This arm carries a stamp's ink pad under the type wheels and swings it about 80° down and forward at each stroke. From the floor under the wheels' axis (y back, z up), it turns on 2.45 mm pins at y -16, z 36, which reach inward from x ±29.8; links outside x ±29.6 drive it through rivets with 1.8 mm tails at y -9, z 24. The pad's holder, 52 mm long and 12.4 mm deep, slides on from the front with its underside at z 18, must stop with its back at y 6.2, and is held by a clasp tongue 8 by 0.8 mm at y 0. Dabbing on ink presses the middle down with 10 N, while a hard blow on a jammed pad could put 170 N there; the base plate's top is at z 1.2, and 60,000 are needed a year.

Two arms joined by a bar make a U, bent from one 1.2 mm strip of HC340LA steel in a progressive die and nickelled. Its outer faces are 59 mm apart, just inside the links.

The bar is 11.2 mm wide with its top at z 18. A wall 52 mm long rises along its back to z 22.8, stiffens it and stops the holder at y 6.2. A slot of 8.5 by 1.2 mm takes the clasp's tongue. As the arm swings, the bar's lowest corner passes some 5 mm above the base plate.

At the slot 10 mm of the bar's width remains. Without the wall, dabbing would give 10 × 57.8 / 4 = 145 N mm, or 60 MPa, but a hard blow on a jammed pad 170 × 57.8 / 4 = 2,457 N mm, or 1,020 MPa. DC01 yields at 280 MPa or less, so a flat bar of it would bend. With the wall, the blow gives about 280 MPa at the wall's top edge beside the slot, counting that the one-sided section also bends sideways. HC340LA yields at 340 MPa or more. The wall weighs some 3 g and stays 1.5 mm clear of the type wheels.

The pivot holes are 2.6 mm, for easy turning.

The part in CadQuery (millimetres):

```python
"""Yoke."""

import cadquery as cq

PLATE_T = 1.2
HEAD_X = 29.5
YOKE_PIVOT = (-16, 36)
YOKE_EYE = (-9, 24)
EYE_R = 2.9
PIVOT_D = 2.5
TAIL_D = 1.8
BAR_Z, BAR_Y, STOP_W, STOP_H = 16.8, 5.6, 52, 4.8  # a wall behind the bar stiffens it and stops the holder
HOLDER_Y = 6.2
CATCH_W = 8
HOLDER_Z = BAR_Z + PLATE_T


def outline(*corners):
    """A polygon; a third number rounds that corner."""
    shape = cq.Sketch().polygon([c[:2] for c in (*corners, corners[0])])
    for x, y, radius in (c for c in corners if len(c) == 3):
        shape = shape.vertices(cq.NearestToPointSelector((x, y, 0))).fillet(radius).reset()
    return shape


t, x = PLATE_T, HEAD_X - PLATE_T
(py, pz), (ey, ez), knee = YOKE_PIVOT, YOKE_EYE, BAR_Z + 2 * PLATE_T + 1

# the bent strip, seen from the front
strip = (
    cq.Workplane("XZ")
    .placeSketch(outline(
        (-HEAD_X, pz + 5), (-HEAD_X, BAR_Z, 2 * t), (HEAD_X, BAR_Z, 2 * t), (HEAD_X, pz + 5),
        (x, pz + 5), (x, HOLDER_Z, t), (-x, HOLDER_Z, t), (-x, pz + 5),
    ))
    .extrude(20, both=True)
)

# its outline, seen from the side
profile = (
    cq.Workplane("YZ")
    .placeSketch(outline(
        (BAR_Y, 0), (BAR_Y, knee + 0.6, 1.5), (ey + 3, ez + 2, 6), (py + 2.3, pz + 1.3),
        (py - 2.5, pz - 1), (ey - 3.4, knee + 0.6, 3), (-BAR_Y, knee, 0.6), (-BAR_Y, 0),
    ))
    .extrude(HEAD_X, both=True)
    .moveTo(*YOKE_PIVOT).circle(EYE_R + 0.1).extrude(HEAD_X, both=True)
)
holes = (
    cq.Workplane("YZ")
    .moveTo(*YOKE_PIVOT).circle((PIVOT_D + 0.1) / 2)
    .moveTo(*YOKE_EYE).circle(TAIL_D / 2)
    .extrude(HEAD_X + 1, both=True)
)
yoke = strip.intersect(profile).cut(holes)

# wall along the back of the bar, the holder's stop
stop = (
    cq.Workplane("YZ")
    .placeSketch(outline(
        (0, BAR_Z), (HOLDER_Y + t, BAR_Z, 1.5 * t), (HOLDER_Y + t, HOLDER_Z + STOP_H),
        (HOLDER_Y, HOLDER_Z + STOP_H), (HOLDER_Y, HOLDER_Z, t / 2), (0, HOLDER_Z),
    ))
    .extrude(STOP_W / 2, both=True)
)
yoke = yoke.union(stop)

# slot for the clasp
slot = (
    cq.Workplane("XY", origin=(0, 0, BAR_Z))
    .box(CATCH_W + 0.5, PLATE_T, t, centered=(True, True, False))
    .edges("|Z").fillet(0.2)
)

result = yoke.cut(slot)
```
